A 2.7 kg flying-wing mapping drone has a centre body split at the wing's chord plane; this is its lower half. Millimetres: x right from the centre line, y forward, z up from the chord plane.
- Meets the upper half at z = 0 and must locate on it.
- Wing stubs end at x = ±207. At z = 0 a 14 mm tube crosses at y = 255, and a 10 mm tube enters each stub at y = 150.
- Carries an 800 g battery, 165 x 65 x 45, centred at y = 408 on a 3 mm tray.
- Carries a 110 x 65 x 35 camera at y = 189; its 55 mm lens reaches down to z = -54.
- Carries a speed controller on edge, 12 wide, 56 long and 32 high, at x = 44.5 and y = 189, underside at z = -39.
- Takes the motor mount's 59 mm tube in its tail end at y = 30, and the nose cap's 56 mm spigot in its front end at y = 522.
- A 52 mm window below the lens, underside at z = -60, must stay off the ground. It rests on a 1 mm ABS skid, round a 44 mm hole; the skid is glued under the belly, 76 wide, from y = 75 to 455.
- Thrown by one hand from below, balancing at y = 259; lands on gravel.
- Pod at most 210 wide, and 75 deep below z = 0.
- Two-part tools without side cores; 1,000 a year.

The belly has to be light and forgive stones, so I mould it in bead foam in a steam chest. Splitting at the chord plane turns every tube seat into a half-round groove that draws straight up, and the other hollows open up or down, nearly all with draft.

The equipment bay's floor is at z = -31, and the seats for tray and cradle are 3 mm deeper, which locates both. That leaves about 29 mm of foam at the deepest section, below a 5 mm gutter for the straps. Four tapered pegs, 6 mm high, locate the upper half while the glue sets.

Around the lens the belly is sunk to z = -60 in a shallow cone. Its 30-degree ramp lets stones ride over the edge. Two finger holds, 24 x 70 mm at their roofs and 79 mm apart there, straddle the balance point. The stubs' thin trailing edges are left to the upper half, because split in two they would be too thin to fill.

CAD program (CadQuery, mm):

```python
"""Lower shell."""

import math
import cadquery as cq

DRAFT = 2  # degrees, on pockets in foam
GLUE = 0.1  # bond line
PLY = 3
FOAM_EDGE = 3.5  # blunt trailing edges, so that the beads fill them
HALF_SPAN = 975
INNER_JOINT, OUTER_JOINT = 210, 410
LEADING_EDGE = [(40, 440), (80, 422), (95, 399), (111, 383), (130, 373), (165, 360), (INNER_JOINT, 345), (245, 341),
                (280, 343), (315, 348), (350, 353), (385, 352), (OUTER_JOINT, 346), (440, 334), (620, 262), (782, 192),
                (845, 163), (875, 146), (905, 124), (932, 98), (957, 61), (HALF_SPAN, 8)]  # x, y
TRAILING_EDGE = [(40, 66), (120, 60), (165, 55), (230, 48), (295, 50), (360, 53), (OUTER_JOINT, 50), (HALF_SPAN, 0)]
ROOT_SWELL = [(40, 1.4), (80, 1.3), (111, 1.1), (165, 1), (HALF_SPAN, 1)]  # x, thickness factor: the blend into the pod
WASHOUT = [(40, 0), (OUTER_JOINT, 0), (845, 2), (HALF_SPAN, 2)]  # x, degrees nose down
AIRFOIL = [(0, 0, 0), (1.2, 1.9, -1.5), (5, 3.9, -2.8), (12, 5.7, -3.7), (22, 6.7, -4.2), (35, 6.6, -4.3),
           (50, 5.4, -3.8), (65, 3.5, -2.9), (80, 1.6, -1.8), (92, 0.5, -0.7), (100, 0, 0)]
EDGE_STRIP = [(51, 40), (220, 40), (220, 122), (78, 122)]
STUB_STATIONS = (40, 60, 80, 95, 111, 130, 150, 170, 190, INNER_JOINT - PLY)
MAIN_Y = 255
SLEEVE_D = 14
REAR_Y = 150
REAR_SLEEVE_D = 10
REAR_SLEEVE_LENGTH = 110
LEAD_Y = 234
LEAD_W = 12
LEAD_DEPTH = 3
WING_SOCKET, WING_FLANGE, WING_FLOAT, WING_END_PLAY = (6, 11, 16), (18, 20, 1.5), 0.6, 0.4  # height, width, length
WING_WINDOW = [size + 2 * WING_FLOAT for size in WING_SOCKET[:2]]
TONGUE_Y, TONGUE_W, TONGUE_IN, TONGUE_OUT = 178, 20, 32, 48  # reach inboard and outboard of a joint
TONGUE_PLAY = 0.5
RETAINER_IN = 22
RETAINER_WELL = 11
TAIL_Y, NOSE_SEAM, NOSE_Y = 30, 522, 571
POD_WIDEST_Y = 285
TAIL_R = 41
POD = [(95, 2.1, 1.8), (78, 2.5, 1.7), (68, 3.5, 2.8)]  # half width, height, depth; each with its line's fullness fore and aft (2 is an ellipse)
POD_FULLNESS = (2.2, 2.7)  # of the widest section, above and below
POD_STATIONS = 13
NOSE_SPIGOT_D = 56
NOSE_SPIGOT = 12
BAY = [(36, 62), (56, 115), (70, 190), (74, 260), (74, 335), (66, 420), (52, 480), (40, 508)]  # right side
BAY_FLOOR = -34
BAY_SLOPE = 10
NOSE_KEY, SEAT_DEPTH, SEAT_PLAY = (12, 4), 3, 0.3  # the seats of tray and cradle are sunk into the bay's floor
PEGS, PEG_D, PEG_H, PEG_DRAFT = [(92, 190), (88, 368)], 14, 6, 10  # they locate the shells on each other
GRIP, GRIP_ROOF = ((51.5, 267), (24, 70)), -44  # finger holds for the throw, each side of the centre of gravity
PORT_Z = -60
PORT_FLOOR_D = 56
PORT_RAMP = 30
ROOT_BAYS = {"left": ((-139, 211), (50, 72), 9), "right": ((139, 240), (44, 90), 11)}
ROOT_LEDGE = 4
ROOT_FLOOR = -5
GPS_AT = (-138, 272, 13)
SIGNAL_Y = 273  # channel from the GPS and from the right root bay to the pod
NOSE_CHANNEL = [(60, 330), (172, 302)]  # hoses on the right, aerial lead on the left
AERIAL_ROOM = ((-183, 316), (36, 42))
HOSE_ROOM = [(144, 310), (144, 301), (162, 290), (162, 267), (201, 267), (201, 302), (176, 302)]  # for a loop of slack
PITOT_X = 191
PITOT_TIP = 384
PITOT_LENGTH = 38
PITOT_SLEEVE = 45
AERIAL = [(139, 276, 0), (131, 386, 0)]  # the receiver's whisker, from its bay out through the leading edge
ANTENNA_X = -183
ANTENNA_MOUNT = (22, 17, 44)
ANTENNA_ROOT = 334
MOUNT_WALL = 2
MOUNT_TUBE_R = 29.5
MOUNT_TAB_R = 35
MOUNT_END = 50
TRAY = [(56, 262), (56, 420), (36, 495)]  # right side
GUTTER, GUTTER_DEPTH = ((0, 364), (82, 204)), 5  # under the tray, for straps and screw heads
CAMERA = (65, 110, 35)
CAMERA_R = 4
CAMERA_Y = 189
LENS_D = 55
CAMERA_STRAP_W, CAMERA_STRAPS = 15, (147, 231)
CRADLE_WALL = 2
CRADLE_PLAY = 0.5
ESC, ESC_AT = (12, 56, 32), (44.5, 189, -39)  # the speed controller, on edge beside the camera


def curve(table, at, column=1):
    """A column's value at `at`, on a smooth curve through the table's rows that never overshoots them."""
    xs, ys = [row[0] for row in table], [row[column] for row in table]
    steps = [b - a for a, b in zip(xs, xs[1:])]
    rates = [(b - a) / h for a, b, h in zip(ys, ys[1:], steps)]
    slopes = [rates[0], *(2 * p * q / (p + q) if p * q > 0 else 0 for p, q in zip(rates, rates[1:])), rates[-1]]
    k = max(0, min(sum(x <= at for x in xs), len(steps)) - 1)
    h, t = steps[k], (at - xs[k]) / steps[k]
    return ((1 + 2 * t) * (1 - t) ** 2 * ys[k] + t * (1 - t) ** 2 * h * slopes[k]
            + t * t * (3 - 2 * t) * ys[k + 1] + t * t * (t - 1) * h * slopes[k + 1])


def closed(edge):
    """The wire of a curve shut by a straight line."""
    return cq.Wire.assembleEdges([edge, cq.Edge.makeLine(edge.endPoint(), edge.startPoint())])


def foil_edge(upper, lower, table):
    """One spline from the trailing edge over the nose and back."""
    roots = [math.sqrt(row[0]) for row in table]
    return cq.Edge.makeSpline([*upper[::-1], *lower[1:]], parameters=[*(-r for r in roots[::-1]), *roots[1:]])


def wing_points(x, side):
    """The upper (1) or lower (-1) side of the wing's section at x, from the leading edge aft."""
    front, back = curve(LEADING_EDGE, x), curve(TRAILING_EDGE, x)
    chord, swell, twist = front - back, curve(ROOT_SWELL, x), math.tan(math.radians(curve(WASHOUT, x)))
    points = []
    for station, upper, lower in AIRFOIL:
        s = station / 100
        z = (upper if side > 0 else lower) * swell * chord / 100 + side * math.sqrt(s) * FOAM_EDGE / 2
        points.append(cq.Vector(x, front - s * chord, z - (1 - s) * chord * twist))
    return points


def wing_edge(x):
    return foil_edge(wing_points(x, 1), wing_points(x, -1), AIRFOIL)


def pod_stations(y0, y1, count):
    """Stations that close up toward both ends of the pod, where it curves most."""
    reach = NOSE_Y - POD_WIDEST_Y
    first, last = (math.asin((y - POD_WIDEST_Y) / reach) for y in (y0, y1))
    return [POD_WIDEST_Y + reach * math.sin(first + (last - first) * k / (count - 1)) for k in range(count)]


def pod_edge(y):
    """The lower outline of the pod's section at y."""
    ahead = y > POD_WIDEST_Y
    s = (y - POD_WIDEST_Y) / ((NOSE_Y if ahead else TAIL_Y) - POD_WIDEST_Y)
    half, _, below = (size * math.sqrt(1 - s ** fore if ahead else 1 - (1 - (TAIL_R / size) ** 2) * s ** aft) for size, fore, aft in POD)
    full, step = 2 + (POD_FULLNESS[1] - 2) * (1 - s ** 4), math.pi / 12
    points = []
    for k in range(13):
        c, s = math.cos(k * step), abs(math.sin(k * step))
        r = (abs(c) ** full + s ** full) ** (-1 / full)
        points.append(cq.Vector(-half * r * c, y, -below * r * s))
    ends = [cq.Vector(0, 0, -below * step), cq.Vector(0, 0, below * step)]
    return cq.Edge.makeSpline(points, tangents=ends, parameters=list(range(13)), scale=False)


def plan(points, radius=0, z=0, both_sides=False, inset=0):
    """A level outline with rounded corners; both_sides mirrors a right side to the left."""
    if both_sides:
        points = [*points, *((-x, y) for x, y in points[::-1])]
    outline = cq.Wire.makePolygon([cq.Vector(x, y, z) for x, y in points], close=True)
    if radius:
        outline = outline.fillet2D(radius, outline.Vertices())
    if inset:
        outline = outline.offset2D(-inset)[0]
    return cq.Workplane("XY").newObject([outline]).toPending()


def patch(middle, size, radius=3, z=0, turn=0):
    """A level rectangle with rounded corners."""
    outline = cq.Sketch().rect(size[0], size[1], turn).vertices().fillet(radius)
    return cq.Workplane("XY", origin=(middle[0], middle[1], z)).placeSketch(outline)


def disc(middle, d, z=0):
    return cq.Workplane("XY", origin=(middle[0], middle[1], z)).circle(d / 2)


def track(start, end, width):
    """The outline of a straight channel between two points."""
    (x0, y0), (x1, y1) = start, end
    return patch(((x0 + x1) / 2, (y0 + y1) / 2), (math.dist(start, end) + width, width), width / 2 - 0.5,
                 turn=math.degrees(math.atan2(y1 - y0, x1 - x0)))


def drafted(outline, depth, draft=DRAFT):
    """An outline drawn up (depth > 0) or down, narrowing by the draft; a negative draft widens it."""
    return outline.extrude(depth, taper=draft)


def rod(start, way, length, d):
    return cq.Workplane(cq.Plane(origin=start, normal=way)).circle(d / 2).extrude(length)


def both(shapes):
    """Shapes of the right side, and their mirror images."""
    return [*shapes, *(shape.mirror("YZ") for shape in shapes)]


def body_skin():
    """Pod and both wing stubs, as far as they belong to the lower shell."""
    pod = cq.Solid.makeLoft([closed(pod_edge(y)) for y in pod_stations(TAIL_Y, NOSE_SEAM, POD_STATIONS)])
    wing = cq.Solid.makeLoft([closed(wing_edge(x)) for x in STUB_STATIONS])
    lower = cq.Workplane("XY", origin=(0, 0, -50)).box(600, 1000, 50, centered=(True, True, False))
    stub = cq.Workplane(obj=wing).intersect(lower)
    return cq.Workplane(obj=pod).union(stub).union(stub.mirror("YZ"))


def edge_strip():
    """The stubs' thin trailing edges belong wholly to the upper shell"""
    return drafted(plan(EDGE_STRIP), -15)


def connector_hollows():
    """On both sides of a joint: the pocket of a connector's flange, and the room of its body"""
    (high, wide, thick), room = WING_FLANGE, WING_FLOAT + 2 * GLUE
    at = (INNER_JOINT, LEAD_Y)
    return [drafted(patch(at, (2 * (PLY + thick + WING_END_PLAY), wide + 2 * room), 0.5), -(high / 2 + room), 1),
            drafted(patch(at, (2 * (WING_SOCKET[2] + 2), WING_WINDOW[1] + 1), 1), -(WING_SOCKET[0] / 2 + room))]


def retainer_hollows():
    """The tongue's pocket, and the well of the screw"""
    size = (TONGUE_IN + TONGUE_OUT + 1 + 2 * TONGUE_PLAY, TONGUE_W + 0.6 + 2 * TONGUE_PLAY)
    return [drafted(patch((INNER_JOINT + (TONGUE_OUT - TONGUE_IN) / 2, TONGUE_Y), size), -PLY - TONGUE_PLAY),
            drafted(disc((INNER_JOINT - RETAINER_IN, TONGUE_Y), RETAINER_WELL), -20)]


def antenna_notch():
    wide, _, long = ANTENNA_MOUNT
    return drafted(patch((ANTENNA_X, ANTENNA_ROOT + long / 2), (wide + 2 * GLUE, long), 0.5, 1), -20, -1)


def mount_seat():
    """The bore in the tail that takes the motor mount's tube, and the slots for its tabs"""
    bore = rod((0, TAIL_Y - 2, 0), (0, 1, 0), BAY[0][1] + 12 - (TAIL_Y - 2), 2 * (MOUNT_TUBE_R + GLUE))
    slots = (cq.Workplane("XY", origin=(0, (TAIL_Y + MOUNT_END) / 2 - 0.5, 0))
             .box(2 * MOUNT_TAB_R + 1, MOUNT_END - TAIL_Y + 2, MOUNT_WALL + 2 * GLUE))
    return bore.union(slots)


def body_channels():
    """What is sunk into both shells alike from their glue faces"""
    each_side = [rod((INNER_JOINT, REAR_Y, 0), (-1, 0, 0), PLY + REAR_SLEEVE_LENGTH + 2 * GLUE, REAR_SLEEVE_D + 2 * GLUE),
                 drafted(track((60, LEAD_Y), (INNER_JOINT, LEAD_Y), LEAD_W), -LEAD_DEPTH), *retainer_hollows(),
                 drafted(track((60, SIGNAL_Y), (-GPS_AT[0], SIGNAL_Y), LEAD_W), -LEAD_DEPTH),
                 drafted(track(*NOSE_CHANNEL, LEAD_W), -LEAD_DEPTH), *connector_hollows()]
    return [*both(each_side), mount_seat(),
            rod((-INNER_JOINT, MAIN_Y, 0), (1, 0, 0), 2 * INNER_JOINT, SLEEVE_D + 2 * GLUE),
            drafted(patch(*AERIAL_ROOM, 8), -LEAD_DEPTH), drafted(plan(HOSE_ROOM, 4), -LEAD_DEPTH),
            rod((0, NOSE_SEAM + 2, 0), (0, -1, 0), 26, NOSE_SPIGOT_D + 2 * GLUE),
            rod((PITOT_X, PITOT_TIP, 0), (0, -1, 0), PITOT_LENGTH + PITOT_SLEEVE, REAR_SLEEVE_D + 2 * GLUE),
            rod((ANTENNA_X, ANTENNA_ROOT + 2, 0), (0, -1, 0), 15, 2 * LEAD_DEPTH - 1),
            rod(AERIAL[0], cq.Vector(AERIAL[1]) - cq.Vector(AERIAL[0]), math.dist(*AERIAL), 3)]


def pegs():
    """On the lower shell's glue face"""
    return both([drafted(disc(at, PEG_D, -1), PEG_H + 1, PEG_DRAFT) for at in PEGS])


def camera_port():
    """The shallow cone in the belly that keeps the window off the ground; its ramp rides over stones"""
    r, deep = PORT_FLOOR_D / 2, 15
    return (cq.Workplane("XZ", origin=(0, CAMERA_Y, 0))
            .polyline([(0, PORT_Z), (r, PORT_Z), (r + deep / math.tan(math.radians(PORT_RAMP)), PORT_Z - deep), (0, PORT_Z - deep)])
            .close()
            .revolve(360, (0, 0, 0), (0, 1, 0)))


def lower_shell_hollows():
    """Formed from outside, and from the glue face"""
    floor, (key_w, key_h) = BAY_FLOOR + SEAT_DEPTH, NOSE_KEY
    seats = [plan(TRAY, 8, BAY_FLOOR, both_sides=True, inset=SEAT_PLAY),
             patch((0, CAMERA_Y), [s + 2 * (CRADLE_PLAY + CRADLE_WALL + SEAT_PLAY) for s in CAMERA[:2]], CAMERA_R + CRADLE_WALL, BAY_FLOOR),
             patch(ESC_AT[:2], [s + 2 * SEAT_PLAY for s in ESC[:2]], 1, ESC_AT[2])]
    # the tray's seat is wider than the tray
    seats[0] = plan(TRAY, 8, BAY_FLOOR, both_sides=True, inset=-SEAT_PLAY)
    inside = [drafted(plan(BAY, 14, both_sides=True), floor, BAY_SLOPE), *body_channels(), *both([edge_strip()]),
              *(drafted(seat, 10, -DRAFT) for seat in seats),
              drafted(patch(*GUTTER, 6, BAY_FLOOR + 1), -GUTTER_DEPTH - 1),
              drafted(disc((0, CAMERA_Y), LENS_D + 6, BAY_FLOOR + 1), PORT_Z - BAY_FLOOR - 2, 8),
              drafted(patch((0, NOSE_SEAM - NOSE_SPIGOT / 2 + 1), (key_w + 2.6, NOSE_SPIGOT + 6), 1.5), -NOSE_SPIGOT_D / 2 - key_h - SEAT_PLAY),
              *(drafted(patch((0, y), (CAMERA[0] + 12, CAMERA_STRAP_W + 4), 3, floor + 1), -SEAT_DEPTH - 4) for y in CAMERA_STRAPS),
              *(drafted(patch(at, [s - 2 * ROOT_LEDGE for s in size]), ROOT_FLOOR) for at, size, _ in ROOT_BAYS.values())]
    return [antenna_notch(), camera_port(), *both([drafted(patch(*GRIP, 10, GRIP_ROOF), -30, -3)])], inside


outside, inside = lower_shell_hollows()
shell = body_skin()
for peg in pegs():
    shell = shell.union(peg)
for hollows in (inside, outside):
    shell = cq.Workplane(obj=shell.val().cut(*(hollow.val() for hollow in hollows))).clean()

result = shell
```
